A climber's drag selector is a bought twist shifter made for a 22.2 mm handlebar. It needs something of that size to sit on, at the side of the machine.

Your part stands out at right angles from a 6 mm steel flange plate; take the plate's outer face as datum. The shifter's fixed body begins 46 mm from the datum and is 47 mm long. An M5 set screw clamps it 50.5 mm from the datum. The turning grip follows, with a bore 26 mm deep, and must not rub on the end of your part.

The user twists the grip through 105°. Someone may also lean on it: allow 300 N sideways at the outer end. Sweat, wiping. One per machine, 300 a year.

Handlebar tube already has the right outside diameter, so the part is a straight piece of 22.2 mm steel tube and needs no turning.

The grip's bore ends 46 + 47 + 26 = 119 mm from the flange. The stub is 118 mm long, which supports the grip over almost all its depth and leaves 1 mm free at the end.

A 2 mm wall is enough. With 300 N at the outer end, the section at the flange sees 300 × 118 / 589 mm³ = 60 MPa, against 235 for S235.

The tube is sawn to length and welded to the flange, which is simpler than a turned and threaded post. The two are zinc-plated together after welding, so that the joint is protected too.

The model, in FreeCAD:

```python
"""Selector stub."""

import FreeCAD as App
import Part
from FreeCAD import Vector

SELECTOR_STUB = (22.2, 2, 118)


def sleeve(bore, outer, length):
    body = Part.makeCylinder(outer / 2, length)
    return body.cut(Part.makeCylinder(bore / 2, length))


d, wall, length = SELECTOR_STUB

result = sleeve(d - 2 * wall, d, length)
Part.show(result)
```
